Heights are from the bracket face on which it sits.

- Carries a motor encoder's spindle and sensing board in line with the motor's shaft.
- Bracket: 52 bore, 3 deep; four M4 screws on a 79 circle at 45°.
- Spindle: two bearings, 19 outside and 6 wide, at heights 9 and 17. Their outer rings are bonded, parted by a 1 mm circlip and a wave washer that gives 11 N.
- Below them turns a coupling, 18 across, up to height 8. The motor's shaft, 30 across, ends 0.5 under the face.
- Board: at height 33.3, on three M3 screws on a 63 circle, the first at 0°.
- A dust ring, 54 across, sits round the bearings on two M3 screws at radius 19.5, at 0° and 180°.
- A cover leaves 94 mm of width. About 97 °C; 12,000 a year.

Disc and sensor must keep their places to each other, so bearings and board share one piece. It is die cast in A380 with its three posts. Pilot and bearing seat are turned in one chucking, so the spindle runs true to the motor's shaft.

The floor is 88 across, just past the heads of the M4 screws, and 4 thick. It also gives the dust ring's M3 screws their thread. A hub 28 across rises to height 24 and covers both bearings. Its bore is 19.02, which leaves the bonding compound a film, and a groove between the bearings takes the circlip.

Below height 7 the bore widens from 20.4 to 21, which leaves 1.2 to 1.5 a side round the coupling. The coupling's top millimetre turns in the 19.02 bore and clears it by 0.5 a side. A dish 1.2 deep keeps the floor off the shaft's end.

The posts are faced at height 33.3 after casting and tapped 6 deep, so the board lies flat.

The part in FreeCAD (millimetres):

```python
"""Encoder housing. z runs along the motor's axis; the bracket face, height 0 in the brief, lies at z = 145 (REAR_END), and heights count toward +z."""

import math
import FreeCAD as App
import Part
from FreeCAD import Vector

STOCK = 0.5  # on die-cast faces that are machined
LEAD_IN = 0.5
ENCODER_PLAY = 0.02
BEARING_GRIP = 0.01
PITCH = {3: 0.5, 4: 0.7, 5: 0.8, 8: 1.25, 12: 1.75}
TAP_DRILL = {3: 2.5, 4: 3.3, 5: 4.2, 8: 6.8, 12: 10.2}
CLEAR = {3: 3.4, 4: 4.5, 5: 5.5, 8: 9}
FLANGE = 180
REAR_BEARING = (30, 62, 16)
REAR_END = 145
ENCODER_BEARING = (8, 19, 6)
ENCODER_BEARING_Z = 154
BOND_PLAY = 0.02
SPACER_Z = ENCODER_BEARING_Z + ENCODER_BEARING[2]
SMALL_CLIP_D = 20
SMALL_CLIP_GROOVE = 1.1
HOUSING_D, HOUSING_T, HOUSING_PCD, HOUSING_PILOT, HOUSING_PILOT_L = 88, 4, 79, 52, 2.5
HOUSING_HUB_D, HOUSING_END, HOUSING_ROOM_D, HOUSING_DISH = 28, 169, 21, 1.2
POST_PCD, POST_D, POST_ANGLE, POST_THREAD = 63, 7, 0, 6
RING_Z = REAR_END + HOUSING_T
RING_SCREW_AT = 19.5
BOARD_Z = 178.3


def tan(degrees):
    return math.tan(math.radians(degrees))


def polar(r, degrees):
    return r * math.cos(math.radians(degrees)), r * math.sin(math.radians(degrees))


def ring_of(pcd, count, first):
    return [polar(pcd / 2, first + 360 * k / count) for k in range(count)]


HOUSING_HOLES = ring_of(HOUSING_PCD, 4, 45)
POSTS = ring_of(POST_PCD, 3, POST_ANGLE)
RING_HOLES = ring_of(2 * RING_SCREW_AT, 2, POST_ANGLE)


def outline(points):
    """A closed face through points (r, z), rounded where a point has a radius."""
    corners = [Vector(p[0], 0, p[1]) for p in points]
    bends = []
    for k, p in enumerate(points):
        corner = corners[k]
        if len(p) > 2:
            back = (corners[k - 1] - corner).normalize()
            on = (corners[(k + 1) % len(corners)] - corner).normalize()
            half = back.getAngle(on) / 2
            reach = p[2] / math.tan(half)
            middle = corner + (back + on).normalize() * (p[2] / math.sin(half) - p[2])
            bends.append((corner + back * reach, middle, corner + on * reach))
        else:
            bends.append((corner, None, corner))
    edges = []
    for k, (start, middle, end) in enumerate(bends):
        edges.append(Part.LineSegment(bends[k - 1][2], start).toShape())
        if middle is not None:
            edges.append(Part.Arc(start, middle, end).toShape())
    return Part.Face(Part.Wire(edges))


def revolved(face):
    return face.revolve(Vector(0, 0, 0), Vector(0, 0, 1), 360)


def inside(profile):
    """All that lies between a bored profile and the axis."""
    return outline([(0, profile[0][1]), *profile, (0, profile[-1][1])])


def outside(profile, r=FLANGE):
    """All that lies round a turned profile."""
    return outline([(r, profile[0][1]), *profile, (r, profile[-1][1])])


def drill_depth(size, thread):
    return thread + 2 * PITCH[size]


def tapped(size, thread):
    """A blind tapped hole, down from z = 0, with its drill's point."""
    r, deep = TAP_DRILL[size] / 2, drill_depth(size, thread)
    return revolved(outline([(0, 0), (size / 2, 0), (size / 2, -thread), (r, -thread), (r, -deep), (0, -deep - r / tan(59))]))


def groove(r, z, width, to):
    return outline([(r, z - width / 2), (to, z - width / 2), (to, z + width / 2), (r, z + width / 2)])


TAIL_R = (REAR_BEARING[0] + BEARING_GRIP) / 2
HOUSING_PILOT_R, HOUSING_SEAT_R = (HOUSING_PILOT - ENCODER_PLAY) / 2, (ENCODER_BEARING[1] + BOND_PLAY) / 2
HOUSING_TIP, HOUSING_STEP = REAR_END - HOUSING_PILOT_L, ENCODER_BEARING_Z - 2
HOUSING_FRONT = [(HOUSING_PILOT_R - 2 * LEAD_IN, HOUSING_TIP - LEAD_IN), (HOUSING_PILOT_R, HOUSING_TIP + LEAD_IN), (HOUSING_PILOT_R, REAR_END)]
HOUSING_SEAT = [(HOUSING_SEAT_R + 0.4, HOUSING_STEP - 0.1), (HOUSING_SEAT_R, HOUSING_STEP + 0.7), (HOUSING_SEAT_R, HOUSING_END + 1)]
HOUSING_MOUTH = [(HOUSING_SEAT_R + 2 * LEAD_IN, HOUSING_END + LEAD_IN), (HOUSING_SEAT_R - LEAD_IN, HOUSING_END - 2 * LEAD_IN)]
SMALL_CLIP_Z = SPACER_Z + SMALL_CLIP_GROOVE / 2


def encoder_housing_casting():
    face, tip, end, rim = REAR_END - STOCK, HOUSING_TIP, HOUSING_END, HOUSING_D / 2
    pilot, hub, room, seat = HOUSING_PILOT_R + STOCK, HOUSING_HUB_D / 2, HOUSING_ROOM_D / 2, HOUSING_SEAT_R - STOCK
    dish, dish_floor = TAIL_R + 1, REAR_END + HOUSING_DISH  # clears the end of the motor's shaft
    body = revolved(outline([(seat - 0.5, HOUSING_STEP), (room - 0.3, HOUSING_STEP, 0.2), (room, dish_floor, 0.8), (dish, dish_floor, 0.8), (dish + HOUSING_DISH, REAR_END),
                             (pilot - 3.2, REAR_END, 0.8), (pilot - 3, tip), (pilot, tip), (pilot + 0.2, face), (rim, face), (rim - 0.2, RING_Z, 0.8),
                             (hub + 0.5, RING_Z, 0.8), (hub, end), (seat + 0.2, end)]))
    r, height = (POST_D + 1.5) / 2, BOARD_Z + STOCK - RING_Z
    posts = [Part.makeCone(r, r - height * tan(2), height, Vector(x, y, RING_Z)) for x, y in POSTS]
    return body.multiFuse(posts).removeSplitter()


housing = encoder_housing_casting()
housing = housing.cut(Part.makeCylinder(FLANGE, 2 * STOCK, Vector(0, 0, BOARD_Z)))
for turned in (outside(HOUSING_FRONT), inside(HOUSING_SEAT), inside(HOUSING_MOUTH), groove(0, SMALL_CLIP_Z, SMALL_CLIP_GROOVE, SMALL_CLIP_D / 2)):
    housing = housing.cut(revolved(turned))
for x, y in HOUSING_HOLES:
    housing = housing.cut(Part.makeCylinder(CLEAR[4] / 2, FLANGE, Vector(x, y, 0)))
for x, y in RING_HOLES:
    housing = housing.cut(Part.makeCylinder(3 / 2, FLANGE, Vector(x, y, 0)))  # M3
for x, y in POSTS:
    housing = housing.cut(tapped(3, POST_THREAD).translated(Vector(x, y, BOARD_Z)))

result = housing.removeSplitter()
Part.show(result)
```
